The outer end of each joint drive on a gait trainer shows its state by a lit ring. The ring's centre is open and needs a lid that hides the electronics and stops light from leaking through the middle.

The ring is matt acrylic, 5 mm thick, with a 44 mm bore, and lies flush in the drive's end. Ring and lid are joined on the bench before the end is closed, so the lid can come from behind. The space behind the ring is free for 5 mm. A child's hand or a passing wheelchair may push on the lid from outside, and it must not go in or fall out. It is wiped with disinfectant. We use 160 a year.

The lid goes in from behind, so that a flange can hold it against the ring's back. The flange is 48 mm across and 1.5 thick, 2 mm wider than the bore all round. The lid cannot come out forwards, and the glue between flange and ring resists a push from outside.

The body is 43.6 mm across, 0.2 mm clear of the bore on each side. Its face stands 0.5 mm proud, with a 1 mm rounded edge, so that it reads as a button and a cloth runs over it.

From behind it is hollowed 39 mm wide and 4.5 deep. That leaves a 2.5 mm face and a rim of about the same thickness. It is sintered from PA12 powder and dyed dark, which keeps the light in the ring. 160 a year would not pay for a mould.

The part in CadQuery (millimetres):

```python
"""Hub cap."""

import cadquery as cq

HUB_CAP_D = 44

cap = (
    cq.Workplane("XY", origin=(0, 0, -6.5))
    .circle(HUB_CAP_D / 2 + 2)
    .extrude(1.5)
    .faces(">Z")
    .workplane()
    .circle(HUB_CAP_D / 2 - 0.2)
    .extrude(5.5)
    .faces(">Z")
    .edges()
    .fillet(1)
)
cap = cap.cut(
    cq.Workplane("XY", origin=(0, 0, -6.5)).circle((HUB_CAP_D - 5) / 2).extrude(4.5)
)

result = cap
```
